Closes the left end of a robot's console and carries a leaning visitor: 200 N down.

Datum: the profile's lower front corner; y back, z up. Other corners: (−8, 47) radius 25, (252, 239) radius 8, (278, 207) radius 24, (256, 0). The cheek may be 10 mm thick.

M3 screws pass through it into the top cover at (9, 20), (120, 127) and (240, 216), and into the frame at (41, 12) and (216, 12). The cover's end flange is 18 mm high. A 3 mm back sheet, 2 mm inside the rear edge, enters 3 mm deep; it runs from the lower edge round the 24 mm radius and ends 25 mm short of the corner (252, 239). A channel, 50 x 16 and 2 thick, lies on that sheet's inner face at (268, 156) and enters 5 mm; it brings 75 N from the stop button. A bright trim, 12 wide and 3 thick, runs 6 mm inside the outline and stands 1 mm proud. 150 a year.

A groove, a socket, a trim bed and a rim all sit in one 10 mm plate, on both faces. Printed in PA12 they need no tool; the piece is filled and painted.

Only the outer 21 mm are full thickness, as all screws lie 12 mm inside the outline. The middle is hollowed from within to a 3 mm wall. A low rim, 2 mm high, fits inside the cover's flange with 0.3 mm of play and lines the two up.

The trim's bed is 2 mm deep, which leaves 8 mm under the screws. If the whole 200 N land at the front corner, 8 mm ahead of the datum, the front frame screw takes 200 x 224 / 175 = 256 N and presses the nylon with 256 / (3 x 8) = 11 MPa.

The back sheet's groove and the channel's socket have 0.3 mm of play. A boss left inside the channel bears the stop button's blow. Outside edges are rounded to 4 mm; a 1 mm chamfer at the seam hides small steps in the paint. The lower edge has neither and stays square, where it meets the console's base.

The part in build123d (millimetres):

```python
"""Left cheek, where it sits on the robot: y back, z up from the floor. The brief's datum is at y = -144, z = 937.3; the plate runs from x = 138 to its outer face at x = 148."""

import functools
import math
from build123d import *

CUT = Mode.SUBTRACT
ON_FLOOR = (Align.CENTER, Align.CENTER, Align.MIN)
CLEAR = {2.2: 2.5, 3: 3.4, 4: 4.5, 5: 5.5, 6: 6.6, 8: 9}  # clearance holes


def lean(height, angle):
    return height * math.tan(math.radians(angle))


FACE_SLOPE, FACE_ORIGIN = 36.5, (0, -50, 1060)
FACE = Location(FACE_ORIGIN, (FACE_SLOPE, 0, 0))  # on the console's sloping face; its y runs up the slope
HEAD_HALF = 148
CHEEK_W = 10
HEAD_WALL = 3
HEAD_SEAM = 937
HEAD_GAP = 0.3
HEAD_FRONT, HEAD_BACK, FACE_LOW, FACE_HIGH, HEAD_BROW = -144, 112, -127, 196, 42
NOSE_R, BROW_R, NAPE_R = 25, 8, 24
BROW_SEAM = 24
BACK_INSET = 2
BACK_TONGUE = 3
FLANGE_H = 18
BROW_DRAFT = 3
TRIM_SUNK = 2
TRIM_INSET = 6
TRIM_W = 12
CHEEK_SPIGOT = 2
CHEEK_SEAM = 1
BEAM_T, BEAM_W, BEAM_H, BEAM_TONGUE = 2, 50, 16, 5  # channel behind the stop button
STOP_AT = (0, 58)
FLIP = Rot(180, 0, 0)


def spots(places, z, frame=Location(), under=False):
    """Frames for the fasteners of one face; under: their heads look down."""
    return [frame * Pos(x, y, z) * (FLIP if under else Location()) for x, y in places]


def rounds(d, z0, z1, at=((0, 0),), mode=Mode.ADD, frame=Location()):
    """Bosses or holes from z0 to z1."""
    with Locations(*spots(at, z0, frame)):
        Cylinder(d / 2, z1 - z0, align=ON_FLOOR, mode=mode)


def pads(w, h, z0, z1, r=0, at=((0, 0),), mode=Mode.ADD, frame=Location()):
    """Rectangular pads or pockets from z0 to z1, with corners of radius r."""
    with BuildSketch(Plane(frame * Pos(0, 0, z0))) as outline:
        with Locations(*at):
            RectangleRounded(w, h, r) if r else Rectangle(w, h)
    extrude(outline.sketch, z1 - z0, mode=mode)


def on_face(v, w=0):
    """y, z of a point v up the console's face and w out of it."""
    return tuple((FACE * Pos(0, v, w)).position)[1:]


HEAD_LINE = [(HEAD_FRONT, HEAD_SEAM + HEAD_GAP), on_face(FACE_LOW), on_face(FACE_HIGH),
             on_face(FACE_HIGH + lean(HEAD_BROW, BROW_DRAFT), -HEAD_BROW), (HEAD_BACK, HEAD_SEAM + HEAD_GAP)]
SHELL_HALF = HEAD_HALF - CHEEK_W
SIDEWAYS = Plane.YZ.location


def head_edge(edge):
    return Vector(*HEAD_LINE[(edge + 1) % 5]) - Vector(*HEAD_LINE[edge])


def along_head(edge, far, inset=TRIM_INSET + TRIM_W / 2):
    """y, z of a point inside the console's side view, so far along one of its edges."""
    way = head_edge(edge).normalized()
    return tuple(Vector(*HEAD_LINE[edge]) + way * far + Vector(way.Y, -way.X) * inset)[:2]


TOP_SCREWS, BASE_SCREWS = [along_head(0, 18), along_head(1, 150), along_head(1, 300)], [along_head(4, 40), along_head(4, 215)]
NAPE_TURN, BACK_MIDDLE = head_edge(2).get_angle(head_edge(3)), BACK_INSET + HEAD_WALL / 2
BACK_LINE = [along_head(3, head_edge(3).length - 0.6, BACK_MIDDLE), along_head(3, lean(BACK_MIDDLE, NAPE_TURN / 2), BACK_MIDDLE),
             along_head(2, BROW_SEAM + 0.6, BACK_MIDDLE)]
HEAD_REAR = Plane((0, *along_head(3, 110, BACK_INSET + HEAD_WALL)), x_dir=(1, 0, 0), z_dir=(0, head_edge(3).Y, -head_edge(3).X)).location
BEAM, BEAM_L = HEAD_REAR * Pos(*STOP_AT, BEAM_T / 2) * Rot(0, 0, 90), 2 * (SHELL_HALF + BEAM_TONGUE)


def head_side(inset=0):
    """The console's side view, at x = 0."""
    with BuildSketch() as side:
        Polygon(*reversed(HEAD_LINE), align=None)
        for corner, r in zip(HEAD_LINE[1:4], (NOSE_R, BROW_R, NAPE_R)):
            fillet(side.vertices().sort_by_distance(corner)[0], r)
        if inset:
            offset(amount=-inset, kind=Kind.INTERSECTION)
    return Plane.YZ * side.sketch


def back_sheet(play=0):
    """The console's back, which reaches into a groove in each cheek."""
    foot, nape, brow = (Vector(p) for p in BACK_LINE)
    with BuildPart() as sheet:
        with BuildSketch(Plane.YZ):
            with BuildLine():
                FilletPolyline(foot + (foot - nape).normalized() * 4 * play, nape, brow + (brow - nape).normalized() * play, radius=NAPE_R - BACK_MIDDLE)
            trace(line_width=HEAD_WALL + 2 * play)
        extrude(amount=SHELL_HALF + BACK_TONGUE + play, both=True)
    return sheet.part


def beam_socket():
    """The room for the beam in the cheeks; the boss that it leaves inside the channel bears the blow."""
    under = BEAM_T / 2 + HEAD_GAP
    with BuildPart() as socket:
        pads(BEAM_W + 2 * HEAD_GAP, BEAM_L + 2 * HEAD_GAP, -under, BEAM_H + BEAM_T)
        with BuildSketch(Plane.XZ), Locations((0, under + BEAM_H)):
            RectangleRounded(BEAM_W - 2 * (BEAM_T + HEAD_GAP), 2 * BEAM_H, BEAM_T)
        extrude(amount=BEAM_L, both=True, mode=CUT)
    return BEAM * socket.part


@functools.cache
def make_left_cheek():
    with BuildPart() as cheek:
        extrude(Pos(SHELL_HALF, 0, 0) * head_side(), CHEEK_W, dir=(1, 0, 0))
        fillet(cheek.edges().group_by(Axis.X)[-1].sort_by(Axis.Z)[1:], 4)
        chamfer(cheek.edges().group_by(Axis.X)[0].sort_by(Axis.Z)[1:], CHEEK_SEAM)
        extrude(Pos(SHELL_HALF, 0, 0) * head_side(FLANGE_H + HEAD_GAP), CHEEK_SPIGOT, dir=(-1, 0, 0))
        extrude(Pos(HEAD_HALF - HEAD_WALL, 0, 0) * head_side(FLANGE_H + HEAD_WALL), 2 * CHEEK_W, dir=(-1, 0, 0), mode=CUT)
        with BuildSketch(Plane.YZ.offset(HEAD_HALF)):  # bed for the trim
            add(SIDEWAYS.inverse() * head_side(TRIM_INSET - HEAD_GAP))
            add(SIDEWAYS.inverse() * head_side(TRIM_INSET + TRIM_W + HEAD_GAP), mode=CUT)
        extrude(amount=TRIM_SUNK, dir=(-1, 0, 0), mode=CUT)
        add(back_sheet(HEAD_GAP), mode=CUT)
        add(beam_socket(), mode=CUT)
        rounds(CLEAR[3], SHELL_HALF - CHEEK_SPIGOT, HEAD_HALF, TOP_SCREWS + BASE_SCREWS, CUT, SIDEWAYS)
    return cheek.part


result = make_left_cheek()
```
